The outer skin of a 9,000 rpm centrifuge rotor keeps six loaded wells from flying outward. Across one wall it sees 368 kN of hoop tension.

It fits a finished form, measured from the rotor's base: flat at z = 6 to radius 130, rising at 20° to a belly of radius 199 at z = 52, leaning inward at 20° to radius 155 at z = 178, upright to z = 215, then in to radius 152 at z = 216, where it ends round an open hollow.

On top it seats a lid 296.6 mm across, resting at z = 223. The lid's 4 mm sealing cord sits in a groove 290.8 mm across at its bottom, centred at z = 227.25. A spill may lift the lid's edge 2 mm, and must not escape.

Hands lift the open rotor, 135 N, by this skin's top edge. Balancing needs stock to grind near the top. Chamber radius 230; 800 a year.

Hoop tension wants continuous fibre round the axis, so this is insulation winding in a carbon tow and epoxy grade, wound and cured directly on the form. At 6 mm thick over about 300 mm of section it carries 368,000 / 1,800 = 204 MPa, against a tow strength of 1,200. It runs under the base to radius 100, which holds the form together from below.

The seat is turned after curing. Its 297 mm bore squeezes the cord by 0.9 mm. The parallel part runs up to z = 230, 2.75 mm above the cord's middle, so a lid lifted 2 mm still seals. Above that, a 15° lead-in lets the cord enter without being cut.

Below the seat, a lip reaches in to radius 139. Its last 13 mm overhang the form's hollow, and above the form nothing keeps the taut tow from sliding inward. So lip and rim are wound against a ring in segments, which carries the slope on to z = 220, stands upright from there at radius 139 to above the rim, and comes out inward and up through the mouth after curing. The lip carries the lid and keeps small spills under it.

The rim is 342 mm across and stands 6 mm proud of a neck, as a grip for fingers. The band below has a spare outer millimetre for balancing.

CAD program (CadQuery, mm):

```python
"""Shell."""

from math import cos, radians, sin, tan
import cadquery as cq

TILT = 20
WELL_D = 98.6
SAMPLE_R = 194
FLOOR_Z = 29.5
FLOOR_ROUND = 16
SIN, COS, TAN = sin(radians(TILT)), cos(radians(TILT)), tan(radians(TILT))
FLOOR_R = SAMPLE_R - FLOOR_ROUND * (1 - SIN) - (WELL_D / 2 - FLOOR_ROUND) * COS
WELL = cq.Location(cq.Vector(FLOOR_R, 0, FLOOR_Z), cq.Vector(0, 1, 0), -TILT)
ANNULUS_R, ANNULUS_TOP = 152, 220
SIDE_WALL = 4.5
FLOOR_WALL = 5.5
ANNULUS_WALL = 3
PLATE_WALL = 9
BELLY_ROUND, BAND_R, BAND_TOP = 36, 170.5, 206  # the band's outer millimetre is spare, ground for balance in the upper plane
NECK_R, NECK_LOW, NECK_HIGH = 165, 213, 226
RIM_R, RIM_Z, RIM_EDGE, RIM_FLAT_R = 171, 237, 6, 166.5
MOUTH_D, SEAT_D, SEAT_TOP, LEDGE_Z, LIP_R = 301, 297, 230, 223, 139
SEAT_LEAD, LEAD_SLOPE = 4, tan(radians(15))
SHELL_WALL, BASE_R, LIP_ROOT_Z = 6, 100, 215


def section(*corners):
    """Half of a section through the axis; a corner is (r, z) or (r, z, radius)."""
    points = [corner[:2] for corner in corners]
    half = cq.Sketch().polygon([*points, points[0]])
    for r, z, *radius in corners:
        if radius:
            half = half.reset().vertices(cq.selectors.NearestToPointSelector((r, z, 0))).fillet(radius[0])
    return half.reset()


def side_r(z, wall):
    """Radius of the cone that lies a wall outside the wells."""
    return FLOOR_R + (WELL_D / 2 + wall) / COS - (z - FLOOR_Z) * TAN


def side_z(r, wall):
    return (side_r(0, wall) - r) / TAN


def under_z(r, wall):
    """Height of the cone that lies a wall under the well floors."""
    return FLOOR_Z - wall / COS + (r - FLOOR_R) * TAN


def under_r(z, wall):
    return (z - under_z(0, wall)) / TAN


def belly(side, under):
    """Where those two cones meet."""
    x, _, z = (WELL * cq.Location(cq.Vector(WELL_D / 2 + side, 0, -under))).toTuple()[0]
    return x, z


def mandrel():
    """What the winding lies on up to z = 220, drawn solid: the finished form and, under the lip, a removable ring."""
    under, wall_r = FLOOR_WALL + PLATE_WALL, ANNULUS_R + ANNULUS_WALL
    half = section((0, SHELL_WALL), (under_r(SHELL_WALL, under), SHELL_WALL, 30), (*belly(SIDE_WALL, under), BELLY_ROUND - SHELL_WALL),
                   (wall_r + 0.5, side_z(wall_r + 0.5, SIDE_WALL), 10), (wall_r, LIP_ROOT_Z), (LIP_R, ANNULUS_TOP), (0, ANNULUS_TOP))
    return cq.Workplane("XZ").placeSketch(half).revolve(360, (0, 0, 0), (0, 1, 0))


SHELL_SIDE, SHELL_UNDER = SIDE_WALL + SHELL_WALL, FLOOR_WALL + PLATE_WALL + SHELL_WALL
SHELL_OUTSIDE = [(under_r(0, SHELL_UNDER), 0, 35), (*belly(SHELL_SIDE, SHELL_UNDER), BELLY_ROUND), (BAND_R, side_z(BAND_R, SHELL_SIDE), 20), (BAND_R, BAND_TOP, 5),
                 (NECK_R, NECK_LOW, 6), (NECK_R, NECK_HIGH, 4), (RIM_R, RIM_Z - RIM_EDGE, 1), (RIM_R, RIM_Z - 1.5, 1), (RIM_FLAT_R, RIM_Z)]
SHELL_MOUTH = [(MOUTH_D / 2, RIM_Z, 0.5), (MOUTH_D / 2, SEAT_TOP + SEAT_LEAD + 1), (SEAT_D / 2 + SEAT_LEAD * LEAD_SLOPE, SEAT_TOP + SEAT_LEAD),
               (SEAT_D / 2, SEAT_TOP), (SEAT_D / 2, LEDGE_Z), (LIP_R, LEDGE_Z, 1), (LIP_R, ANNULUS_TOP)]

shell = (
    cq.Workplane("XZ")
    .placeSketch(section((BASE_R, 0, 2), *SHELL_OUTSIDE, *SHELL_MOUTH, (BASE_R, ANNULUS_TOP)))
    .revolve(360, (0, 0, 0), (0, 1, 0))
    .cut(mandrel())
)

result = shell
```
